- Job: inside a guide bore of an air cylinder, it stops the front bush as that is pressed in, and keeps its distance from the rear bush.
- Datum: the housing's front face. The bore is 28 mm H7 and open to the front.
- The rear bush is already home against a shoulder; its front end lies at 72.5 mm. The front bush must stop with its rear end at 31.5 mm.
- Both bushes are 28 mm outside and 25 mm inside. A chamfer leaves their end faces 27.3 mm across.
- A 24.96 mm rod slides through and must never touch this part.
- Load: the push of pressing in the front bush, along the axis; almost none afterwards.
- Surroundings: greased, behind wipers.
- 400 a year.

The gap between the bushes is 72.5 − 31.5 = 41 mm, and that is the length. A shoulder in the bore could stop the front bush too, but then the two seats could not be one bore cut from the front. A loose tube keeps it one bore.

The outside is 27.9 mm, so it drops into the 28 mm bore by hand. The inside is 26 mm. That leaves about 0.5 mm round the rod, and an end face that still overlaps the bush's from 26 to 27.3 mm.

It is turned and parted off from drawn aluminium tube in one chucking. The bore touches nothing, so it stays as drawn. One outer edge has a 0.3 mm chamfer.

The part in CadQuery (millimetres):

```python
"""Bush tube. Its front end is at z = 0, which lies 31.5 mm behind the housing's front face; z points to the rear."""

import cadquery as cq

SMALL_EDGE = 0.3
HOUSING_L = 105
BUSH_L = 25
BUSH_SHOULDER, BUSH_SUNK = 2, 1  # the land on which the rear guide bush stops; the front one's room behind its wiper
BUSH_TUBE_D, BUSH_TUBE_BORE = 27.9, 26  # stops the front guide bush, so that both share one bore that is cut from one end
WIPER_AT = 1.5
WIPER_W = 4
GUIDE_BUSH_X = WIPER_AT + WIPER_W + BUSH_SUNK
GUIDE_SHOULDER_X = HOUSING_L - WIPER_AT - WIPER_W - BUSH_SHOULDER
BUSH_TUBE_L = GUIDE_SHOULDER_X - GUIDE_BUSH_X - 2 * BUSH_L

tube = (
    cq.Workplane("XY")
    .circle(BUSH_TUBE_D / 2)
    .extrude(BUSH_TUBE_L)
    .faces(">Z")
    .edges()
    .chamfer(SMALL_EDGE)
    .faces(">Z")
    .workplane()
    .hole(BUSH_TUBE_BORE)
)

result = tube
```
